When an upright freezer runs at -80 °C, the plastic inner panel of its outer door shrinks and bows the door, which lifts the gasket off the cabinet midway between the two hinges. A stiffener is wanted inside the door's hinge edge, against the 1 mm steel side of the door, that also holds the screws of both hinges: their centres are 1,170 mm apart, and each has three M6 screws 75 mm apart, in a row 38 mm in front of the hinge axis. The gasket is squeezed by 3 mm and pushes the door forward with about 75 N per metre, the door weighs about 35 kg, and a plastic rim inside the edge leaves free only what lies more than 23.5 mm in front of the axis; 2,000 are needed a year.

One piece can do both jobs, since the door bows along the same edge that carries the hinges. It is a 25 x 6 mm bar of mild steel S235, sawn to 1,370 mm, drilled, tapped M6 in six places and zinc-plated.

The 25 mm side points from the door's front to its back, the way the door bows. That makes the bar (25 / 6)² = 17 times as stiff as the same bar turned flat. Between the hinges the gasket pushes with 88 N, and the bar alone would give 5 x 88 x 1,170³ / (384 x 210,000 x 7,812) = 1.1 mm. Bonded along its whole length to the door's side, it gives less. How much squeeze is left against the panel's shrinkage has to be tested cold.

With the screws on the centreline, 25 mm of width ends 2 mm short of the rim; 30 mm would run into it.

Its thickness gives each screw six turns.

The model, in CadQuery:

```python
"""Hinge bar. Takes the screws of both hinges, and keeps the cold door from bowing off its gasket between them."""

import cadquery as cq

HINGE_L = 200
HINGE_HOLES = [-75, 0, 75]  # along the hinge, from its middle
HINGES = [-585, 585]  # along the bar, from its middle
ANCHOR_W, ANCHOR_T = 25, 6  # the bar's width, from the door's front to its back, and its thickness

HINGE_BAR = (ANCHOR_W, HINGES[1] - HINGES[0] + HINGE_L, ANCHOR_T)
DOOR_SCREWS = [(0, y + dy) for y in HINGES for dy in HINGE_HOLES]

result = (
    cq.Workplane("XY")
    .box(*HINGE_BAR, centered=(True, True, False))
    .faces(">Z")
    .workplane(origin=(0, 0, ANCHOR_T))
    .pushPoints(DOOR_SCREWS)
    .hole(6)
)
```
